- Keeps a coil off the steel where it turns round the end of a stator tooth, and guides the wire while it is wound.
- Datums: the stack's end face and the tooth's centre line, with radii from the motor's axis.
- Tooth: 14 mm wide, between a flat shoe back at 52.5 and a flat yoke face at 72.5. Neighbours follow every 30°.
- Slot liner: 0.25 mm film on all slot faces. It stands 2.5 mm out of the stack along shoe and yoke, but not within 9.2 mm of the centre line at the shoe or 13.8 mm at the yoke.
- Coil: 35 turns of 1.6 mm wire, 6.1 mm thick at the shoe and 10.8 mm at the yoke.
- At the rear end a wiring ring rests 14 mm above the stack.
- 220 V in service, a 1.5 kV test, hot varnish.
- 240,000 a year, for both ends of the stack.

The wire needs a rounded saddle between two walls, and the steel's edge must be covered. One moulding in flame-retardant PBT with 30% glass does both, and the same part fits either end.

The saddle is 2 mm thick and 16.3 mm wide, with edges rounded to 1.9 mm so that the wire isn't bent over a corner. The outer guard is 14 mm high. It stands 1.2 mm above the winding (2 + 10.8) and carries the wiring ring. The inner guard is 8 mm high, about level with the coil there.

Skirts 0.8 mm thick reach 3 mm into the slot, over the film on shoe, flank and yoke. This makes the path from wire to steel longer than the film's edge alone would.

Both ends of both guards have a rebate 2.8 mm high. The film's 2.5 mm ears stand in it and lap the skirts by 2.5 mm, so no straight gap to the steel is left at the corners.

The model, in CadQuery:

```python
"""Tooth insulator. Caps the end of the tooth on +x; z = 0 lies on the stack. Its skirts lap the slot liners along shoe, flank and yoke."""

import cadquery as cq

TOOTH_W = 14
SHOE_BACK = 52.5
YOKE_FACE = 72.5
FILM_T = 0.25
CAP_T, SKIRT_T, SKIRT_L, SKIRT_PLAY = 2, 0.8, 3, 0.1
GUARD_T, INNER_GUARD, OUTER_GUARD, PLASTIC_DRAFT = 2, (24.4, 8), (33.6, 14), 0.6  # guards: width, height
SKIRT_NEAR, SKIRT_FAR = INNER_GUARD[0] / 2 - 0.5, OUTER_GUARD[0] / 2 - 0.5  # where the skirts end on shoe and yoke
EAR_H, EAR_LAP, EAR_PLAY = 2.5, 2.5, 0.3  # the liner's ears stand out of the stack and lap behind the guards, to keep the winding from the steel's edge
COIL_INSET = FILM_T + SKIRT_PLAY + SKIRT_T
COIL_INNER, COIL_OUTER, COIL_WINDOW = SHOE_BACK + COIL_INSET, YOKE_FACE - COIL_INSET, TOOTH_W + 2 * COIL_INSET


def ear_rebates():
    """The room that the liners' ears take behind both ends of both guards."""
    ends = ((COIL_INNER - SKIRT_T - GUARD_T / 2, SKIRT_NEAR), (COIL_OUTER + SKIRT_T + GUARD_T / 2, SKIRT_FAR))
    return (
        cq.Workplane("XY")
        .pushPoints([(x, way * (end - EAR_PLAY)) for x, end in ends for way in (1, -1)])
        .rect(GUARD_T, 2 * EAR_LAP)
        .extrude(EAR_H + EAR_PLAY, taper=PLASTIC_DRAFT)
    )


half = COIL_WINDOW / 2
cap = (
    cq.Workplane("YZ", origin=(COIL_INNER - 1, 0, CAP_T / 2))
    .rect(COIL_WINDOW, CAP_T)
    .extrude(COIL_OUTER - COIL_INNER + 2)
    .edges("|X and >Z")
    .fillet(CAP_T - 0.1)
)
for x, (width, height) in ((COIL_INNER - GUARD_T / 2, INNER_GUARD), (COIL_OUTER + GUARD_T / 2, OUTER_GUARD)):
    section = cq.Sketch().rect(GUARD_T, width).vertices().fillet(0.5).reset()
    cap = cap.union(cq.Workplane("XY", origin=(x, 0, 0)).placeSketch(section).extrude(height, taper=PLASTIC_DRAFT))
cap = cap.cut(ear_rebates())

shoe, yoke, flank = COIL_INNER - SKIRT_T, COIL_OUTER + SKIRT_T, half - SKIRT_T
near, far = SKIRT_NEAR, SKIRT_FAR
skirt = (
    cq.Workplane("XY")
    .polyline([(shoe, near), (shoe, flank), (yoke, flank), (yoke, far), (COIL_OUTER, far), (COIL_OUTER, half), (COIL_INNER, half), (COIL_INNER, near)])
    .close()
    .extrude(-SKIRT_L)
    .edges("|Z")
    .edges("<Y")
    .fillet(SKIRT_T)
)
cap = cap.union(skirt).union(skirt.mirror("XZ"))

result = cap
```
